Inspection firms want their own name on the lid of their crawlspace rover, and a new one when the rover changes hands. This part carries the name.

- It lies on a flat plastic lid, 4 mm thick.
- The lid has four 4.5 mm holes for M4 screws, on a rectangle 66 mm along the rover and 94 mm across it. The screw heads are 7 mm across.
- A flat field of at least 70 x 80 mm must stay clear of the heads.
- It carries no load, but meets damp, mud and sunlight on the way to the hatch.
- 100 a year, each with a different name.

Since every name differs, a part printed straight from its file suits better than anything that needs tooling. ASA stands sunlight and damp.

The panel is 78 x 106 mm. Its holes lie 6 mm in from the edges, which leaves 2.5 mm of panel round each 7 mm screw head. Between the two rows of heads there is a clear field 78 mm long and 87 mm wide.

It carries nothing and the lid backs it everywhere, so 1.2 mm is enough: eight layers of 0.15 mm, printed flat and solid. The holes are 4.5 mm, like the lid's, so the screws drop through both. The corners have a 1 mm radius.

A blank panel would miss the part's only job, so the program raises the firm's name on it by 0.6 mm, which is four more layers. The capitals are 11.2 mm high and read from behind the rover. They are built from straight strokes 1.2 mm wide, so they need no font, and no stroke comes out thinner.

The name stands in the program's list NAME, in up to four lines of up to twelve signs: capitals, spaces, hyphens and "&". At most it takes 56.2 mm along the rover and 82.6 mm across it, inside the clear field. "FIRM NAME" is a sample: each firm's own name is typed in its place before the panel is printed.

The part in CadQuery (millimetres):

```python
"""Logo panel."""

import cadquery as cq

CLEAR = {2.5: 2.9, 3: 3.4, 4: 4.5}
PANEL_L = 78
PANEL_W = 106
PANEL_T = 1.2
PANEL_INSET = 6
PANEL_HOLES = [(i * (PANEL_L / 2 - PANEL_INSET), j * (PANEL_W / 2 - PANEL_INSET)) for i in (1, -1) for j in (1, -1)]
NAME = ["FIRM", "NAME"]  # a sample: type the firm's name here, in up to four lines of up to twelve signs
LETTER_W = 4.4  # between the middles of the outer strokes, like the height
LETTER_H = 10
LETTER_PITCH = 7
LINE_PITCH = 15
STROKE_W = 1.2
RELIEF = 0.6
# The strokes of each sign run between nine points, numbered like the keys of a telephone
STROKES = {
    " ": "", "-": "46", "&": "9124786",
    "A": "74269 46", "B": "713597 45", "C": "3179", "D": "126871", "E": "3179 46", "F": "317 45", "G": "317965",
    "H": "17 39 46", "I": "28", "J": "3974", "K": "17 349", "L": "179", "M": "71539", "N": "7193",
    "O": "13971", "P": "71364", "Q": "13971 59", "R": "713649", "S": "314697", "T": "13 28", "U": "1793",
    "V": "183", "W": "17593", "X": "19 37", "Y": "153 58", "Z": "1379",
}

panel = (
    cq.Workplane("XY")
    .rect(PANEL_L, PANEL_W)
    .extrude(PANEL_T)
    .edges("|Z")
    .fillet(1)
    .faces(">Z")
    .workplane(origin=(0, 0, PANEL_T))
    .pushPoints(PANEL_HOLES)
    .hole(CLEAR[4])
)

# The firm's name, which reads from behind the rover
for row, line in enumerate(NAME):
    for column, sign in enumerate(line):
        x = LINE_PITCH * ((len(NAME) - 1) / 2 - row)
        y = LETTER_PITCH * ((len(line) - 1) / 2 - column)
        for stroke in STROKES[sign].split():
            keys = [int(key) - 1 for key in stroke]
            points = [
                cq.Vector(x + LETTER_H / 2 * (1 - key // 3), y + LETTER_W / 2 * (1 - key % 3), PANEL_T)
                for key in keys
            ]
            # Squares fill the corners between the strokes
            for point in points:
                panel = panel.union(
                    cq.Workplane("XY", origin=point.toTuple()).rect(STROKE_W, STROKE_W).extrude(RELIEF)
                )
            for a, b in zip(points, points[1:]):
                plane = cq.Plane(origin=(a + b) * 0.5, xDir=b - a, normal=(0, 0, 1))
                panel = panel.union(cq.Workplane(plane).rect((b - a).Length, STROKE_W).extrude(RELIEF))

result = panel
```
